A wire reel is clamped between two cones. Please design the loose front one, which the operator takes off by hand at every reel change.

Measure from the reel's front face. The reel has a conical recess of 60° included angle, 80 mm across at the face. The taper is 17 mm deep, and the recess ends in a floor at 20 mm. The arbor through it is 43.96 mm thick and ends 6 mm in front of the face, where a smaller thread begins. A disc spring of 80 x 41 mm presses with its outer rim, 10 mm in front of the face, with 8 kN.

The reel may touch nothing but its cones. It turns at up to 1750 rpm in both directions, so it must run true. The cone has to come free without a puller. We need 60 a year, two for each saw.

Centring and easy release both depend on the taper. Its half angle of 30° is well above the friction angle, about 9° at a friction of 0.15, so it can't stick. It reaches 16 mm into the reel and stays 4 mm off the floor. In front it runs on for 1.5 mm, which keeps the collar that far from the reel's face.

In the taper, the spring's 8 kN bears on a ring between 80 and 61.5 mm. That is 8000 N / 2060 mm² = 3.9 MPa, which plain C45 carries without hardening. The part is turned from bar, with cone and bore in one set-up so that they run true to each other, and then nickel-plated.

The 44 mm bore has 0.04 mm of play on the arbor and bears on it over 20 mm. Chamfers of 1 mm help it on. The collar is 94 mm across and 8.5 mm thick. It backs the spring's rim and stands 7 mm out beyond it, for the fingers.

The part in OpenSCAD (millimetres):

```openscad
// Reel cone. Slides on the arbor, and centres the front of the reel. The fingers take it by its collar.
// The reel's front face lies at z = -440, and the cone points into the reel toward +z.

$fn = 180;

PACK_X = [-415, -235];
REEL_FLANGE = 25;
// a reel sits on two cones in its flanges, too steep to stick, and touches nothing else
CONE_D = 80;
CONE_L = 16;
CONE_ANGLE = 30;
REEL_GAP = 1.5;
REEL_FRONT = PACK_X[0] - REEL_FLANGE;
REEL_SPRING_X = [REEL_FRONT - 14, REEL_FRONT - 10];
REEL_ARBOR = 44;

lead = 1;    // chamfer at the collar's back and at both mouths of the bore
edge = 0.5;  // chamfer at the collar's shoulder

// The diameter of a reel's cone so far inside its face.
function cone_d(depth) = CONE_D - 2 * depth * tan(CONE_ANGLE);

back = REEL_SPRING_X[1];
shoulder = REEL_FRONT - REEL_GAP;
tip = REEL_FRONT + CONE_L;
collar_r = CONE_D / 2 + 7;
bore_r = REEL_ARBOR / 2;

rotate_extrude()
    polygon([
        // collar
        [bore_r + lead, back],
        [collar_r - lead, back],
        [collar_r, back + lead],
        [collar_r, shoulder - edge],
        [collar_r - edge, shoulder],
        // cone
        [cone_d(-REEL_GAP) / 2, shoulder],
        [cone_d(CONE_L) / 2, tip],
        // bore
        [bore_r + lead, tip],
        [bore_r, tip - lead],
        [bore_r, back + lead],
    ]);
```
